SO8 parts must leave three plastic tubes and queue in single file for a placement nozzle. This plate guides them; they slide on the flat platform beneath it, which vibrates.

Datum: the platform's front edge and top. The platform is 50 mm wide, with M3 threads at x = 6 and 74, y = ±20. Lane centres are at y = 0 and ±11. The nozzle picks each lane's first part from above, its middle at x = 15. Parts are 6.2 mm wide over the leads, 4.9 mm long and 1.75 mm high.

Tubes are 7.8 to 8.3 mm wide and 3.2 to 4.5 mm high. They come from the rear, sloping up to 20°, and must stop at x = 68. A spring sheet lies on the plate; its 8 mm wide fingers press on the tubes from x = 68 rearward and hang to 1.8 mm above the platform.

Parts must not gather static charge. 300 a year.

Static rules out plastic and anodising, so the plate is aluminium 6061-T6 with a conductive conversion coat, milled from flat bar, 86 × 50 × 4 mm.

Lanes are cut from below, 6.6 mm wide and 2.6 mm high. Parts have 0.4 mm of side play, and two stacked would need 3.5 mm, so none rides up.

Each lane ends at x = 12.5. Corner reliefs there leave a stop 2.6 mm wide, which meets the body between its leads. A window from x = 12 to 18.5 bares the first part, while the next stays mostly roofed. Fences 2 mm high remain between lanes in the window.

Tube pockets are 8.5 mm wide, flared to 10 mm at the mouth, and open above for the fingers. Tubes butt on a step at x = 68. From there a funnel narrows over 10 mm, from 7.6 × 3.6 mm to the lane's size. The step is shallow, 0.1 mm a side for the narrowest tube when centred; that is the price of a wide funnel.

CAD program (FreeCAD, mm):

```python
"""Pickup plate. Tubes butt on the ends of open pockets; walls and roof funnel the parts into lanes, which end under the window."""

import math

import FreeCAD as App
import Part
from FreeCAD import Vector

CLOSE_M3 = 3.2
DECK_W = 50
PICKUP_L, PICKUP_T, MOUTH_L, TUBE_IN, WINDOW_L, WINDOW_W, CUTTER_R = 86, 4, 10, 18, 6.5, 32, 1.6
LANES, LANE_PITCH, LANE_W, LANE_H = 3, 11, 6.6, 2.6  # SO8 parts, 6.2 x 1.75
TUBE_W, FLARE_L, FLARE_W, BUTT_RELIEF, BUTT_PITCH = 8.5, 3, 10, 1.5, 8  # tubes 7.8 to 8.3 wide and 3.2 to 4.5 high
STOP_X, RELIEF_D, FENCE_H, FUNNEL_L, FUNNEL_W, FUNNEL_H = 12.5, 2, 2, 10, 7.6, 3.6
STRIP_W = 12
STRIP_XS = (6, 74)
STRIP_PITCH = 40
BUTT_X = PICKUP_L - TUBE_IN
MOUTH_X = PICKUP_L - MOUTH_L
LANE_YS = [(n - (LANES - 1) / 2) * LANE_PITCH for n in range(LANES)]
SIDES = (-1, 1)
STRIP_HOLES = [Vector(x, s * STRIP_PITCH / 2, 0) for x in STRIP_XS for s in SIDES]


def across(x, width):
    """A line across the x axis."""
    return Part.makeLine(Vector(x, -width / 2, 0), Vector(x, width / 2, 0))


def prism(near, sides, far, height):
    """A solid on the XY plane, from its end lines and the edges of its two sides, each from near to far."""
    right, left = sides
    outline = Part.Wire([near] + left + [far] + right[::-1])
    return Part.Face(outline).extrude(Vector(0, 0, height))


def section(x, width, height):
    """An upright rectangle about the x axis, standing on the XY plane."""
    y = width / 2
    corners = [Vector(x, -y, 0), Vector(x, y, 0), Vector(x, y, height), Vector(x, -y, height)]
    return Part.makePolygon(corners + corners[:1])


# Tube pocket
relief_r = BUTT_RELIEF / 2
relief_x = BUTT_X + relief_r
half_chord = math.sqrt(relief_r**2 - ((TUBE_W - BUTT_PITCH) / 2) ** 2)
sides = []
for s in SIDES:
    y = s * TUBE_W / 2
    start, end = Vector(relief_x - half_chord, y, 0), Vector(relief_x + half_chord, y, 0)
    top = Vector(relief_x, s * (BUTT_PITCH / 2 + relief_r), 0)
    flare = Vector(MOUTH_X - FLARE_L, y, 0)
    sides.append([
        Part.makeLine(Vector(BUTT_X, y, 0), start),
        Part.Arc(start, top, end).toShape(),  # room for the tube's corners
        Part.makeLine(end, flare),
        Part.makeLine(flare, Vector(MOUTH_X, s * FLARE_W / 2, 0)),
    ])
pocket = prism(across(BUTT_X, TUBE_W), sides, across(MOUTH_X, FLARE_W), PICKUP_T)

# Lane
sides = []
for s in SIDES:
    inner = Vector(STOP_X, s * (LANE_W / 2 - RELIEF_D), 0)
    middle = Vector(STOP_X - RELIEF_D / 2, s * (LANE_W - RELIEF_D) / 2, 0)
    outer = Vector(STOP_X, s * LANE_W / 2, 0)
    sides.append([
        Part.Arc(inner, middle, outer).toShape(),  # the leads keep off the stop
        Part.makeLine(outer, Vector(BUTT_X - FUNNEL_L, s * LANE_W / 2, 0)),
    ])
lane = prism(across(STOP_X, LANE_W - 2 * RELIEF_D), sides, across(BUTT_X - FUNNEL_L, LANE_W), LANE_H)

funnel = Part.makeLoft([section(BUTT_X - FUNNEL_L, LANE_W, LANE_H), section(BUTT_X, FUNNEL_W, FUNNEL_H)], True, True)

# Window
window = Part.makeBox(WINDOW_L, WINDOW_W, PICKUP_T, Vector(STRIP_W, -WINDOW_W / 2, FENCE_H))
window = window.makeFillet(CUTTER_R, [e for e in window.Edges if e.BoundBox.ZLength > PICKUP_T / 2])

# Plate
plate = Part.makeBox(PICKUP_L, DECK_W, PICKUP_T, Vector(0, -DECK_W / 2, 0))
mouth_w = (LANES - 1) * LANE_PITCH + FLARE_W
plate = plate.cut(Part.makeBox(2 * MOUTH_L, mouth_w, PICKUP_T, Vector(MOUTH_X, -mouth_w / 2, 0)))
for hole in STRIP_HOLES:
    plate = plate.cut(Part.makeCylinder(CLOSE_M3 / 2, PICKUP_T, hole))
for tool in (pocket, lane, funnel):
    for y in LANE_YS:
        plate = plate.cut(tool.translated(Vector(0, y, 0)))
plate = plate.cut(window)

result = plate.removeSplitter()
Part.show(result)
```
